- Turns the balls round at each end of a small linear-guide block.
- Datum: rail centre line, ball plane, and the steel body's end face; outward is positive.
- 2.381 mm balls leave the body at ±6.15 mm and re-enter at ±9.75 mm, at up to 0.75 m/s.
- Rail: 12 mm wide, top at +2.4 mm. Its raceways follow the ball; a 0.7 mm slot behind them reaches in to 4 mm.
- Body: 24 mm wide, table face at +7.4 mm. Peg holes 1.5 × 1.8 mm deep at ±3.5 mm, M1.6 screws at ±6.2 mm, all at +4.7 mm.
- A separate inner guide, 0.8 mm thick and 17.9 mm wide, from +3 to +6.1 mm, has 1 mm radius noses at ±7.95 mm. It fits on the same pegs.
- A 0.4 mm wire runs along each row 4.45 mm from centre and hooks in behind the cap.
- A 1.1 mm seal with a steel plate in its back lies on the cap's outer face, under the same screws.
- Oil arrives at the centre, at +4.7 mm, for both turns.
- -10 to 80 °C; 200,000 a year.

Balls slide along this part, and its shape is too intricate to machine cheaply 200,000 times a year. Acetal, injection moulded, suits both.

Everything draws along the rail. The half turns have a 1.8 mm centre radius and a 2.7 mm channel, 0.32 mm more than the ball. They open towards the body, so the mould needs no slides there; the separate guide closes them.

A scoop reaches into the rail's raceway to lift the balls out. From it a 0.4 mm finger runs ahead in the rail's slot. Its blunt tip stays behind the balls' outline, so they meet the curved wall first.

At 4.2 mm thick, the cap keeps 1.05 mm behind the turn, and 0.6 mm under the wire's groove. Its 1.54 mm pegs press into the 1.5 mm holes and line up the ball path. The outline stays 0.2 mm a side inside the body's 24 mm width and 0.6 mm below the table. Pockets in the outer face core out the thick places.

The part in build123d (millimetres):

```python
"""End cap."""

from math import radians, tan
from build123d import *

RAIL_H = 8
RAIL_TOP = 2.4  # above the balls
RAIL_FOOT = RAIL_TOP - RAIL_H
ROW_Y = 6.15  # centre of the loaded row
TURN_R = 1.8
PATH_D = 2.7
TURN_Y = ROW_Y + TURN_R
HEIGHT, BED_GAP = 13, 3
BODY_TOP, BODY_BOTTOM = RAIL_FOOT + HEIGHT, RAIL_FOOT + BED_GAP
CHANNEL_W, ROOF, ROOT_R = 12.4, 3, 0.5
LEG_CHAMFER = 0.4
SCREW_Y, SCREW_Z = 6.2, 4.7
PEG_Y = 3.5
CAP_T, CAP_W = 4.2, 23.6
CAP_TOP, CAP_BOTTOM = BODY_TOP - 0.6, BODY_BOTTOM + 0.1
DRAFT = 0.6  # degrees
SCOOP_R, SCOOP_TIP = 0.95, 2.1
FINGER_W, FINGER_TIP = 0.4, 0.8  # runs ahead of the scoop in the rail's slot, its tip behind the balls
PEG_D, PEG_L, PEG_CHAMFER = 1.54, 1.3, 0.3  # a push fit in the return guide and in the body
SCREW_HOLE_D = 1.8
OIL_PORT_D, OIL_RING_D, OIL_W, OIL_FLOOR = 1.4, 2.4, 1, 1.4
CORE_OUTS = [(3, 4.9, 2.6, 1.8), (9.5, 4, 2.4, 3.4)]  # y, z, width, height
CORE_DEPTH, CORE_R = 1.8, 0.5
GATE_ROOM, GATE_ROOM_H = 0.5, 2.4  # closed pocket for the gate mark on the return guide's end
GUIDE_T = 0.8
GUIDE_TOP, GUIDE_BOTTOM, NOSE_R = 6.1, -1.7, 1
GUIDE_PLAY = 0.1  # a side, in the cap's recess
WIRE_D, WIRE_Y, WIRE_R = 0.4, 4.45, 1
FINGER_Y = WIRE_Y + WIRE_D / 2  # it lies on the backs of the caps' fingers
GROOVE_W, GROOVE_DEPTH = 0.5, 0.45  # the seal plate covers the groove and locks the hook in
GROOVE_X = CAP_T - GROOVE_DEPTH  # floor of its groove in the cap
HOOK_Y = 10.3
HOOK_ANGLE = 45
FROM_BELOW = (Align.CENTER, Align.MIN)


def pair(y, z=0):
    """A place in a cross-section and its mirror image."""
    return [(y, z), (-y, z)]


def turns(open_inside=False):
    """Both half turns of the ball path; open inside, they leave a mould along x."""
    with BuildPart() as path:
        with BuildSketch(Plane.YZ):
            with Locations((ROW_Y, 0)):
                Circle(PATH_D / 2)
                if open_inside:
                    Rectangle(TURN_R, PATH_D, align=(Align.MIN, Align.CENTER))
        revolve(axis=Axis((0, TURN_Y, 0), (0, 0, 1)), revolution_arc=180)
        mirror(about=Plane.XZ)
    return path.part


def guide_blank(play=0):
    """The return guide's bridge and half-round noses; with play, its recess in the cap."""
    with BuildPart() as blank:
        with BuildSketch(Plane.XY.offset(GUIDE_BOTTOM - play)):
            with Locations((0, TURN_Y), (0, -TURN_Y)):
                Circle(NOSE_R + play)
            split(bisect_by=Plane.YZ)
        extrude(amount=ROOF - GUIDE_BOTTOM + 2 * play)
        with BuildSketch(Plane.YZ):
            with Locations((0, (ROOF + GUIDE_TOP) / 2)):
                Rectangle(2 * (TURN_Y + NOSE_R + play), GUIDE_TOP - ROOF + 2 * play)
        extrude(amount=GUIDE_T)
    return blank.part


def cap_recesses():
    """What is sunk into the cap's inner face."""
    # Oil grooves: from the port, round the pegs and screws and down behind the noses into both turns
    with BuildPart() as grooves:
        with BuildSketch(Plane.YZ):
            with Locations((0, SCREW_Z)):
                SlotCenterToCenter(2 * TURN_Y, OIL_W)
            with Locations(pair(PEG_Y, SCREW_Z) + pair(SCREW_Y, SCREW_Z)):
                Circle(OIL_RING_D / 2)
            with Locations(pair(TURN_Y)):
                Rectangle(OIL_W, SCREW_Z, align=FROM_BELOW)
        extrude(amount=OIL_FLOOR)
    with BuildPart() as gate_room:
        with BuildSketch(Plane.YZ), Locations((0, (ROOF + GUIDE_TOP) / 2)):
            Rectangle(2 * (TURN_Y + NOSE_R + GATE_ROOM), GATE_ROOM_H)
        extrude(amount=GUIDE_T)
    return [turns(open_inside=True), guide_blank(GUIDE_PLAY), grooves.part, gate_room.part]


with BuildPart() as cap:
    with BuildSketch(Plane.YZ) as outline:
        with Locations((0, CAP_BOTTOM)):
            Rectangle(CAP_W, CAP_TOP - CAP_BOTTOM, align=FROM_BELOW)
            Rectangle(CHANNEL_W, ROOF - CAP_BOTTOM, align=FROM_BELOW, mode=Mode.SUBTRACT)
        fillet(outline.vertices().group_by(Axis.Y)[1], ROOT_R)
        soles, *_, top = outline.vertices().group_by(Axis.Y)
        chamfer(soles + top, LEG_CHAMFER)
    extrude(amount=CAP_T, taper=DRAFT)
    # Scoops, which reach into the rail's raceways
    with BuildSketch(Plane.YZ.offset(SCOOP_TIP)):
        with Locations(pair(ROW_Y)):
            Circle(SCOOP_R)
    extrude(amount=CAP_T - SCOOP_TIP, taper=DRAFT)
    # Their fingers carry the turn's wall on, so that a ball meets the wall and no edge
    with BuildSketch(Plane.YZ.offset(FINGER_TIP)):
        with Locations(pair((FINGER_Y + ROW_Y) / 2)):
            Rectangle(ROW_Y - FINGER_Y, FINGER_W)
    extrude(amount=GROOVE_X - FINGER_TIP)
    add(cap_recesses(), mode=Mode.SUBTRACT)
    # Pegs, which line the cap and its guide up with the body's raceways and bores
    with BuildSketch(Plane.YZ.offset(OIL_FLOOR)):
        with Locations(pair(PEG_Y, SCREW_Z)):
            Circle(PEG_D / 2)
    extrude(amount=-OIL_FLOOR - PEG_L)
    chamfer(cap.edges().group_by(Axis.X)[0], PEG_CHAMFER)
    # Outer face: screw holes, oil port, core-outs and wire grooves
    with Locations(Plane.YZ.offset(CAP_T)):
        with Locations(pair(SCREW_Y, SCREW_Z)):
            Hole(SCREW_HOLE_D / 2)
        with Locations((0, SCREW_Z)):
            Hole(OIL_PORT_D / 2, CAP_T - OIL_FLOOR)
    with BuildSketch(Plane.YZ.offset(CAP_T)):
        for y, z, width, height in CORE_OUTS:
            with Locations(pair(y, z)):
                RectangleRounded(width, height, CORE_R)
    extrude(amount=-CORE_DEPTH, taper=DRAFT, mode=Mode.SUBTRACT)
    ramp = (CAP_W / 2 - HOOK_Y) * tan(radians(HOOK_ANGLE))
    with BuildSketch() as groove:
        Polygon((0, WIRE_Y), (CAP_T, WIRE_Y), (CAP_T, CAP_W / 2), (GROOVE_X - ramp, CAP_W / 2),
                (GROOVE_X, HOOK_Y), (GROOVE_X, FINGER_Y), (0, FINGER_Y), align=None)
        fillet(groove.vertices().group_by(Axis.X)[-2], WIRE_R - WIRE_D / 2)
        mirror(about=Plane.XZ)
    extrude(amount=GROOVE_W / 2, both=True, mode=Mode.SUBTRACT)

result = cap.part
```
